Datum: the roller's axis, and the robot's middle plane for x, which runs outward. Directions u and v lie along and across the belt.

- Purpose: shut the belt case of a brush roller against dust, and support the shaft's outer end.
- Case: joint face at x 201.5; ends of radius 23.7 about the roller axis and 23.2 about the motor axis, at u 70.9.
- Screws, 2.9 mm, at (u, v) = (35.5, -21.5), (31.5, 22), (-35, 15.5).
- Shaft end: 6 mm, from x 199.5 to 205.5, for a 626 bearing (19 outside, 6 wide).
- Bearing load: about 25 N radial; 1,400 rpm.
- As the head swings, the cover must clear a bearing boss of the wheel drive at x 209.5, the wheel housing's front corner at x 208.5 (20 mm or more ahead of the roller's axis) and a chassis edge at x 212.
- Build rate: 3,000 a year.

Only 8 mm lie between the joint face and the wheel drive's boss, and the bearing has to fit there too. The bearing therefore sits partly inside the case. Its hub starts 2 mm behind the joint face and ends at x 207.7, which leaves 1.8 mm to that boss. The head swings about an axis along x, so the gap stays the same. The wheel housing's corner lies ahead of the hub and faces only the plate and a screw head, which ends near x 206.4, 2.1 mm short of it.

The rest is a 2.5 mm plate that follows the case, with three 11 mm ears for the screws and a short arm to the far ear. Glass-filled nylon keeps the hub stiff under belt pull, and a two-plate mould forms it all.

Moulding alone wouldn't hold the bearing's press fit, so the seat is bored afterwards to a radius of 9.47, 0.03 under the bearing. A small lead-in starts the bearing straight. The hub is closed at its outer end, so no dust or hair reaches the bearing from outside.

The model, in build123d:

```python
"""Belt cover. Its x and y are the brief's u and v, and its z is the brief's x."""

import math
from build123d import *

THIN = 2.5
DRAFT = 1
SMALL_CLEAR = 3.3
BEARING_PRESS = 0.03
HEAD_FACE = -179
BELT_APART = 70.9
BELT_LID_X = 201.5
BELT_CASE_R = 23.7
BELT_EARS = ((35.5, -21.5), (31.5, 22), (-35, 15.5))
EAR_BOSS = 11
CUT = Mode.SUBTRACT


def polar(r, angle, centre=(0, 0)):
    return centre[0] + r * math.cos(math.radians(angle)), centre[1] + r * math.sin(math.radians(angle))


def slope(angle):
    return math.tan(math.radians(angle))


def polygon(points, r=0):
    """All corners are rounded by r; a point's third number rounds that corner alone."""
    with BuildSketch() as shape:
        Polygon(*[p[:2] for p in points], align=None)
        if r:
            fillet(shape.vertices(), r)
        for x, y, radius in [p for p in points if len(p) > 2]:
            fillet(shape.vertices().sort_by_distance((x, y, 0))[0], radius)
    return shape.sketch


def span(x0, x1, y0, y1, r=0):
    (x0, x1), (y0, y1) = sorted((x0, x1)), sorted((y0, y1))
    return polygon([(x0, y0), (x1, y0), (x1, y1), (x0, y1)], r)


def disc(d, *spots):
    with BuildSketch() as shape:
        with Locations(*(spots or [(0, 0)])):
            Circle(d / 2)
    return shape.sketch


def pear(r0, r1, apart):
    """Two circles on the x axis and the tangents between them."""
    a = math.degrees(math.acos((r0 - r1) / apart))
    with BuildSketch() as shape:
        with BuildLine():
            ThreePointArc(polar(r0, a), (-r0, 0), polar(r0, -a))
            Line(polar(r0, -a), polar(r1, -a, (apart, 0)))
            ThreePointArc(polar(r1, -a, (apart, 0)), (apart + r1, 0), polar(r1, a, (apart, 0)))
            Line(polar(r1, a, (apart, 0)), polar(r0, a))
        make_face()
    return shape.sketch


def tapered(sketch, z0, z1, draft=DRAFT, on=Plane.XY):
    """The sketch at z0, extruded to z1 and narrowing on the way."""
    solid = extrude(sketch, abs(z1 - z0), dir=(0, 0, 1), taper=draft, mode=Mode.PRIVATE)
    return on * Pos(0, 0, z0) * (solid if z1 > z0 else solid.mirror(Plane.XY))


def pad(sketch, z0, z1, draft=DRAFT, mode=Mode.ADD, on=Plane.XY):
    add(tapered(sketch, z0, z1, draft, on), mode=mode)


def posts(spots, d, z0, z1, draft=DRAFT, mode=Mode.ADD, on=Plane.XY):
    """Round bosses, d across at z0, narrowing toward z1."""
    high, way = abs(z1 - z0), math.copysign(1, z1 - z0)
    planes = [Plane((x, y, z0), z_dir=(0, 0, way)) for x, y in spots]
    add([on * (Solid.make_cone(d / 2, d / 2 - high * slope(draft), high, p) if draft else Solid.make_cylinder(d / 2, high, p)) for p in planes], mode=mode)


def holes(spots, d, z0, z1, draft=0, on=Plane.XY):
    posts(spots, d, z0, z1, draft, CUT, on)


def spun(points, on=Plane.XY):
    """The profile of (radius, height) points revolved about the plane's normal."""
    return on * revolve(Plane.XZ * polygon(points), Axis.Z, mode=Mode.PRIVATE)


def turn(points, mode=Mode.ADD, on=Plane.XY):
    add(spun(points, on), mode=mode)


AXLE_SEAT, ROLLER_SEAT, PULLEY_SEAT = (d / 2 - BEARING_PRESS for d in (26, 22, 19))  # radii for bearings 6000, 608 and 626


def belt_outline(inset=0):
    return pear(BELT_CASE_R - inset, BELT_CASE_R - 0.5 - inset, BELT_APART)


EAR_WEB = Rot(0, 0, math.degrees(math.atan2(BELT_EARS[2][1], BELT_EARS[2][0])))
SHAFT_BEARINGS = (-HEAD_FACE + 1.5, BELT_LID_X - 2)

face, seat = BELT_LID_X, SHAFT_BEARINGS[1]
with BuildPart() as cover:
    pad(belt_outline() + disc(EAR_BOSS, *BELT_EARS) + EAR_WEB * span(0, 37, -3, 3), face, face + THIN, 0)
    posts([(0, 0)], 24, face + 1, seat + 8.2)
    posts([(0, 0)], 24, face + 1, seat)
    turn([(0, seat), (10, seat), (PULLEY_SEAT, seat + 0.5), (PULLEY_SEAT, seat + 6), (7, seat + 6), (7, seat + 6.6), (0, seat + 6.6)], CUT)
    holes(BELT_EARS, SMALL_CLEAR, face, face + THIN)

result = cover.part
```
